This cross wall closes the front of an AGV's welded frame and carries electrics. Heights are from the floor, x from the vehicle's middle.
- Front face 301 ahead of the axle. It stands on the base plate at 33, against two 10 mm webs centred at x ±232. Side panels at ±373.
- Top cover: underside at 294, three M5 screws at x 0 and ±240, 26 behind the front face.
- Two rocking beams, 12 x 72, pass through at x ±273. They pivot 180 ahead of the axle, at 82; their edges run 3 and 75 above the pivot. The wall must stop them at ±2.2 degrees.
- Buffer lugs on the front at x ±232 push up with 2.8 kN, 47 ahead of the face.
- Cable grommets for 54 mm holes at x ±135, height 200.
- Screws: computer, M4, x ±98, heights 65 and 145; circuit board, six M3 round x -255, height 215; charging block, M5, x -344, heights 76 and 186; door ramp, M4, x 362, heights 264 and 276.

We need 300 a year.

The wall has to join the frame, hold units and stop two moving beams, so I make it one 5 mm S235 sheet, laser-cut and bent once. It is 740 wide, 3 mm clear of each side panel, and runs from 33 to 294.

The top turns back in a 40 mm flange. This stiffens the edge and takes the three cover screws.

The beam slots do the stopping. The front face lies 121 mm ahead of the pivot, where 2.2 degrees moves a beam 4.6 mm. Added above and below the 72 mm beam, that gives a slot about 81 high. It is 20 wide, leaving 4 mm each side of the beam.

The buffer lugs stand in line with the webs, so their moment goes into 10 mm plate behind the sheet. All screws go into threads tapped in the wall, so no nuts are needed behind it. The holes are drilled and tapped after bending.

The model, in build123d:

```python
"""Front bulkhead. The rocking beams pass through two slots, whose ends stop them.
z = 0 is the floor; y = 0 is the wall's front face, and +y points back to the axle."""

from math import cos, radians, tan
from build123d import *

def four(a, b, about=(0, 0)):
    return [(about[0] + i * a, about[1] + j * b) for j in (-1, 1) for i in (-1, 1)]


WIDTH = 776
RAIL_W = 8
STRIP_W = 5
SIDE_X = WIDTH / 2 - RAIL_W - STRIP_W
TOP_Z = 296
COVER_T = 2
CHARGE_Z = 131
COVER_SCREWS = [(x, y) for y in (-275, 275) for x in (-240, 0, 240)]
RAMP_X = 362
RAMP_HOLES = [(RAMP_X, 264), (RAMP_X, 276)]
BASE_Z = 25
BASE_T = 8
BASE_X = SIDE_X - COVER_T
FLOOR_Z = BASE_Z + BASE_T
WEB_Y = 296
BULK_T, BULK_R, BULK_X, BULK_FLANGE = 5, 6, 370, 40
BULK_Y = WEB_Y + BULK_T
GROMMET_HOLE = 54
FRONT_GROMMETS = [(-135, 200), (135, 200)]
PIVOT_AT = (-180, 82)
BOGIE_SWING = 2.2
CARRIER_X = 279
CARRIER_T = 12
BEAM_X = CARRIER_X - CARRIER_T
BEAM_H = 72
BEAM_RISE = 39
BEAM_SLOT_W = 20
COMPUTER_AT, COMPUTER_FOOT = (0, 105), four(98, 40)
BOARD_AT = (-255, 215)
BOARD_W = 150
BOARD_L = 90
BOARD_HOLES = four(BOARD_W / 2 - 5, BOARD_L / 2 - 5) + [(0, -25), (0, 25)]
BLOCK_BOLTS = [(29, -55), (29, 55)]


def shifted(points, by):
    return [(x + by[0], y + by[1]) for x, y in points]


FRONT_UNIT_SCREWS = shifted(COMPUTER_FOOT, COMPUTER_AT)
FRONT_TAPS = {3: shifted(BOARD_HOLES, BOARD_AT), 4: FRONT_UNIT_SCREWS + RAMP_HOLES, 5: [(x - BASE_X, CHARGE_Z + z) for x, z in BLOCK_BOLTS]}


def outline(*corners):
    """A polygon; a corner's third number is its radius."""
    with BuildSketch() as s:
        Polygon(*[c[:2] for c in corners], align=None)
        for x, y, r in (c for c in corners if len(c) > 2 and c[2]):
            fillet(s.vertices().sort_by_distance((x, y, 0))[0], r)
    return s.sketch


def sheet_section(path, t, r):
    """The section of a bent sheet of thickness t that lies to the left of the path, with inside radius r."""
    points = [Vector(p) for p in path]
    lefts = [(b - a).normalized().rotate(Axis.Z, 90) for a, b in zip(points, points[1:])]
    near, far = [], []
    for p, a, b in zip(points, lefts[:1] + lefts, lefts + lefts[-1:]):
        q, turn = p + (a + b) * (t / (1 + a.dot(b))), round(a.cross(b).Z, 6)
        radii = (0, 0) if not turn else (r + t, r) if turn > 0 else (r, r + t)
        near.append((p.X, p.Y, radii[0]))
        far.append((q.X, q.Y, radii[1]))
    return outline(*near, *far[::-1])


def holes(points, d, plane=Plane.XY, depth=None):
    with Locations(plane), Locations(*points):
        Hole(d / 2, depth)


def top(z):
    return Plane.XY.offset(z)


BULK_FLANGE_TAPS = [(x, y + BULK_Y) for x, y in COVER_SCREWS if y < 0]


def bulkhead(grommets, taps):
    under_cover = TOP_Z - COVER_T
    with BuildPart() as p:
        extrude(Plane.YZ * sheet_section([(BULK_FLANGE, under_cover), (0, under_cover), (0, FLOOR_Z)], BULK_T, BULK_R), BULK_X, both=True)
        holes(grommets, GROMMET_HOLE, Plane.XZ)
        for d, points in taps.items():
            holes(points, d, Plane.XZ)
        holes(BULK_FLANGE_TAPS, 5, top(under_cover), 2 * BULK_T)
    return p.part


wall, swing = bulkhead(FRONT_GROMMETS, FRONT_TAPS), radians(BOGIE_SWING)
low, high = (PIVOT_AT[1] + (BEAM_RISE + way * BEAM_H / 2) / cos(swing) + way * (BULK_Y + PIVOT_AT[0]) * tan(swing) for way in (-1, 1))
with BuildPart() as p:
    add(wall)
    with BuildSketch(Plane.XZ):
        with Locations(*[(way * (BEAM_X + CARRIER_T / 2), (low + high) / 2) for way in (-1, 1)]):
            RectangleRounded(BEAM_SLOT_W, high - low, 3)
    extrude(amount=-BULK_T, mode=Mode.SUBTRACT)

result = p.part
```
